A glue dispenser's electrics, about 2 kg, stand on a floor under its base frame; one person holds it up while fitting it, so it may weigh 3 kg bare. With x from the centre line and y from the machine's front, M4 frame screws sit at x ±331, y 150, 280, 620 and x ±150, y 39.5, 385, 720.5. Rubber feet, 36 mm across, stand at x ±272, y 34 and 726; a key must reach M8 screws at x ±331, y 452, 474, 521, 543. Modules: supply, M4, 50 x 150 about (-250, 515); drivers, M3, 112 apart in x about (255, 535), (133, 535), (-125, 535); relay (-110, 630) and filter (-215, 662), M3, 56 apart in y; board, M3, 150 x 90 about (200, 645); earth bar, M4, 56 apart in x about (-125, 688); ducts, M3, x ±45, y 140, 345, 550. Cooling air enters here; 300 yearly.

Weight decides the material. This sheet, 688 x 712 mm and 1.5 mm thick, weighs about 1.9 kg in 5052 aluminium; in steel it would be 5.5 kg, too heavy to hold overhead with one hand. It is laser cut flat and left bare.

The four corners are cut back to x 248 and 57 mm from the machine's front and rear, which clears the feet by at least 5 mm.

Modules with M3 screws get 4.2 mm holes for pressed-in nuts and standoffs, so they can be changed from above. The supply has its own threads and is screwed from below through 4.5 mm holes. Two 4 mm holes take the earth bar's studs.

Eight 13 mm holes let a key through to the column screws. Air enters by 24 slots of 48 x 4 mm near the front left, about 4,500 mm² in all.

The part in CadQuery (millimetres):

```python
"""Tray."""

import cadquery as cq

CLEAR = {3: 3.4, 4: 4.5, 5: 5.5, 6: 6.6, 8: 9}  # clearance holes
CLINCH, STUD_HOLE = {3: 4.2, 4: 5.4}, 4  # holes for self-clinching nuts, and studs M4
BASE_D = 760
SHELL_T = 1.5
NOTCH_R = 6
PANEL_Y = 8
FRAME_Y = PANEL_Y + SHELL_T  # outside of the end channels
CROSS_FLANGE = 50
KEY_HOLE = 13
MIDDLE_Y = (BASE_D - CROSS_FLANGE) / 2
TRAY_X, TRAY_Y, TRAY_SCREW_Y, TRAY_SCREW_X, TRAY_SCREW_IN = 344, 24, (150, 280, 620), 150, 30
TRAY_NOTCH, AIR_INLET_AT, AIR_INLET, AIR_INLET_GRID = (248, 57), (-170, 200), (48, 4), (60, 14, 3, 8)
SUPPLY_AT = (-250, 515)
SUPPLY_HOLES = (50, 150)
DRIVER_Y = 535
DRIVER_HOLES = 112
DRIVER_AT = [(x, DRIVER_Y) for x in (255, 133, -125)]  # X, Y, Z
RELAY_AT, FILTER_AT, EAR_HOLES = (-110, 630), (-215, 662), 56
EARTH_BAR_AT = (-125, 688)
BOARD_AT = (200, 645)
BOARD_HOLES = (150, 90)
DUCT_X = 45
DUCT_SCREW_Y = (140, 345, 550)
GANTRY_W = 696
GANTRY_Y = 440
GANTRY_D = 115
COLUMN_W = 34
COLUMN_X, COLUMN_Y = (GANTRY_W - COLUMN_W) / 2, GANTRY_Y + GANTRY_D / 2
COLUMNS = (-COLUMN_X, COLUMN_X)
FOOT_SCREW_Y = (-45.5, -23.5, 23.5, 45.5)


def both(size, middle=0):
    return (middle - size / 2, middle + size / 2)


def grid(dx, dy, x=0, y=0):
    return [(i, j) for i in (both(dx, x) if dx else [x]) for j in (both(dy, y) if dy else [y])]


CROSS_SCREW_Y = (FRAME_Y + TRAY_SCREW_IN, MIDDLE_Y + TRAY_SCREW_IN, BASE_D - FRAME_Y - TRAY_SCREW_IN)
TRAY_SCREWS = [(x, y) for x in COLUMNS for y in TRAY_SCREW_Y] + [(x, y) for y in CROSS_SCREW_Y for x in both(2 * TRAY_SCREW_X)]
TRAY_NUTS = [p for x, y in DRIVER_AT for p in grid(DRIVER_HOLES, 0, x, y)] + grid(0, EAR_HOLES, *RELAY_AT) + grid(0, EAR_HOLES, *FILTER_AT)
EARTH_BAR_STUDS = grid(EAR_HOLES, 0, *EARTH_BAR_AT)
DUCT_SCREWS = [(x, y) for x in both(2 * DUCT_X) for y in DUCT_SCREW_Y]

notch_x, notch_y = TRAY_NOTCH
middle = cq.Workplane("XY", origin=(0, BASE_D / 2, 0))
tray = (
    middle.rect(2 * TRAY_X, BASE_D - 2 * notch_y)
    .extrude(SHELL_T)
    .union(middle.rect(2 * notch_x, BASE_D - 2 * TRAY_Y).extrude(SHELL_T))
    .edges("|Z and (not (<X or >X or <Y or >Y))")
    .fillet(NOTCH_R)
    .edges("|Z and (<X or >X or <Y or >Y)")
    .fillet(NOTCH_R / 2)
)

tray = (
    tray.faces(">Z")
    .workplane(origin=(0, 0, 0))
    .pushPoints(TRAY_SCREWS + grid(*SUPPLY_HOLES, *SUPPLY_AT))
    .hole(CLEAR[4])
    .pushPoints(TRAY_NUTS + grid(*BOARD_HOLES, *BOARD_AT) + DUCT_SCREWS)
    .hole(CLINCH[3])
    .pushPoints(EARTH_BAR_STUDS)
    .hole(STUD_HOLE)
    .pushPoints([(x, COLUMN_Y + y) for x in COLUMNS for y in FOOT_SCREW_Y])  # a key reaches the column screws
    .hole(KEY_HOLE)
    .center(*AIR_INLET_AT)
    .rarray(*AIR_INLET_GRID)
    .slot2D(*AIR_INLET)
    .cutThruAll()
)

result = tray
```
